Design the front of a crawler's camera head; 80 a year. It closes the gas-filled shell, and holds the window and a ring light.

Datum is the joint plane on the optical axis, z forward. The shell's flange is an oval 58.2 by 78 mm (y), with M3 threads at x ±10, y ±30 and an O-ring between 51.4 and 55.6 mm diameter. A 50 mm bracket with its screws rises to z 3.5, and a 24 mm lens barrel to z 8.

The window is 28 × 2 with a 1.5 mm O-ring round its edge. A 42 mm clamp ring with four M2 screws at 17.5 mm radius holds it. The light's board is 52 outside, 42.4 inside and 1 thick, needs 4 mm in front, and lies under a diffuser 53.5 × 2. Its leads come through at 23.5 mm radius, 50 degrees from x.

The head swivels about x at z -18; the fork's base is 50 mm from that axis. Inside is 0.5 bar, outside up to 5 m of water.

The swivel limits the depth. With the bezel 13 mm thick and its front edge chamfered 1 mm, the outermost corner is at y 39 and 30 mm ahead of the axis. That is a radius of 49.2 mm, inside the 50 allowed.

Depth is then shared out from the front. The diffuser has a 2 mm recess. Behind it a ring-shaped room, 5 mm deep, takes the light's board and its 4 mm of space. A 4 mm recess from the back clears the bracket, which leaves a 2 mm web between light and gas. A 4.8 mm hole in this web passes the leads, and the light's potting has to seal it. The hole is milled from the front and goes only through the web, 2 mm deep. If it ran on to the joint plane, it would reach a radius of 25.9 mm there, and so notch the face over the shell's O-ring groove, which begins at 25.7, by 0.2 mm.

The boss in the middle is 40 mm across. The window lies in it on a shoulder round a 25 mm opening, so water presses it home, and the clamp ring on four M2 threads holds it against the gas. The 30.4 mm seat squeezes the O-ring round the window's edge.

Four countersunk M3 screws, outside the shell's seal, hold the bezel. It is milled from 6061 plate on both sides and anodised.

The model, in build123d:

```python
"""Head bezel. The window lies on a shoulder in the boss, with an O-ring round its edge; the ring light's room round the boss is outside the nitrogen."""

import math
from build123d import *

SIDES = (-1, 1)  # right, left
PITCH = {2: 0.4, 2.5: 0.45, 3: 0.5, 4: 0.7, 5: 0.8, 6: 1, 8: 1.25, 10: 1.5, 12: 1.75}
CLEAR = {2: 2.4, 2.5: 2.9, 3: 3.4, 4: 4.5, 5: 5.5, 6: 6.6}
GLAND = 1.2  # from a shaft or pane to the wall round it, for a cord of 1.5
HEAD_D = 58
HEAD_JOINT = 18
HEAD_FRONT = 31
EAR_L = 78
EAR_R = 24
HEAD_SCREWS = [(a * 10, b * 30) for a in SIDES for b in SIDES]
DIFFUSER_D = 53.5
DIFFUSER_T = 2
WINDOW_D = 28
WINDOW_T = 2
LENS_SCREWS = (17.5, 4, 45)  # radius, number, first angle
DIFFUSER_GAP, LENS_BOSS, LENS_BOSS_Z = 0.3, 40, HEAD_FRONT - DIFFUSER_T
LED_FLOOR = 24
BRACKET_D = 50
BLOCK_LENS = (24, 8)
RING_WIRE, RING_WIRE_HOLE = (23.5, 50), 4.8  # at radius and angle
RING_BOARD = (52, 42.4, 1)


def rad(angle):
    return math.radians(angle)


def polar(r, angle):
    return r * math.cos(rad(angle)), r * math.sin(rad(angle))


def section(*corners):
    """Half section of a round piece, from corners (diameter, z) or (diameter, z, chamfer)."""
    points = [Vector(c[0] / 2, 0, c[1]) for c in corners]
    outline = []
    for k, (corner, here) in enumerate(zip(corners, points)):
        neighbours = (points[k - 1], points[(k + 1) % len(points)])
        outline += [here + (p - here).normalized() * corner[2] for p in neighbours] if len(corner) > 2 else [here]
    return Face(Wire.make_polygon(outline))


def hole(*steps):
    """Sinks a hole of (diameter, depth) steps at the active locations."""
    corners = [(0, 0), *((d, -z) for d, z in steps), (0, -steps[-1][1])]
    add(Solid.revolve(section(*corners), 360, Axis.Z), mode=Mode.SUBTRACT)


def plain(d, depth):
    hole((d, 0), (d, depth))


def blind_thread(d, depth):
    core = round(d - PITCH[d], 1 if d > 2.5 else 2)
    return (d, depth), (core, depth), (core, depth + 2.5 * PITCH[d])


def tapped(d, depth):
    hole((d, 0), *blind_thread(d, depth))


def countersunk(d, depth):
    hole((2.24 * d, 0), (CLEAR[d], (2.24 * d - CLEAR[d]) / 2), (CLEAR[d], depth))


def underside(z):
    return Location((0, 0, z), (0, 180, 0))


def head_oval():
    """Four arcs that run into each other: the flange of shell and bezel."""
    half, end = HEAD_D / 2 + 0.1, EAR_L / 2 - EAR_R
    side = (end ** 2 + half ** 2 - EAR_R ** 2) / (2 * (half - EAR_R))
    x, y, _ = Vector(0, end) + Vector(side - half, end).normalized() * EAR_R
    return Face(Wire([Edge.make_three_point_arc(*[(s * u, s * v) for u, v in arc]) for s in SIDES for arc in (((x, -y), (half, 0), (x, y)), ((x, y), (0, EAR_L / 2), (-x, y)))]))


front, floor, boss = (z - HEAD_JOINT for z in (HEAD_FRONT, LED_FLOOR, LENS_BOSS_Z))
with BuildPart() as bezel:
    extrude(head_oval(), front)
    chamfer(bezel.edges().group_by(Axis.Z)[-1], 1)
    with Locations((0, 0, front)):
        plain(DIFFUSER_D + 2 * DIFFUSER_GAP, DIFFUSER_T)
    revolve(section((LENS_BOSS, floor), (RING_BOARD[0] + 0.4, floor), (RING_BOARD[0] + 0.4, boss), (LENS_BOSS, boss)), Axis.Z, mode=Mode.SUBTRACT)
    with Locations((0, 0, boss)):
        hole((WINDOW_D + 2 * GLAND, 0), (WINDOW_D + 2 * GLAND, WINDOW_T), (BLOCK_LENS[0] + 1, WINDOW_T), (BLOCK_LENS[0] + 1, boss))
        with PolarLocations(*LENS_SCREWS):
            tapped(2, 4.2)
    with Locations(underside(0)):
        plain(BRACKET_D + 0.3, 4)
    with Locations((*polar(*RING_WIRE), floor)):
        plain(RING_WIRE_HOLE, floor - 4)  # through the web only, clear of the face over the shell's O-ring
    with Locations(*[(x, y, front) for x, y in HEAD_SCREWS]):
        countersunk(3, front)

result = bezel.part
```
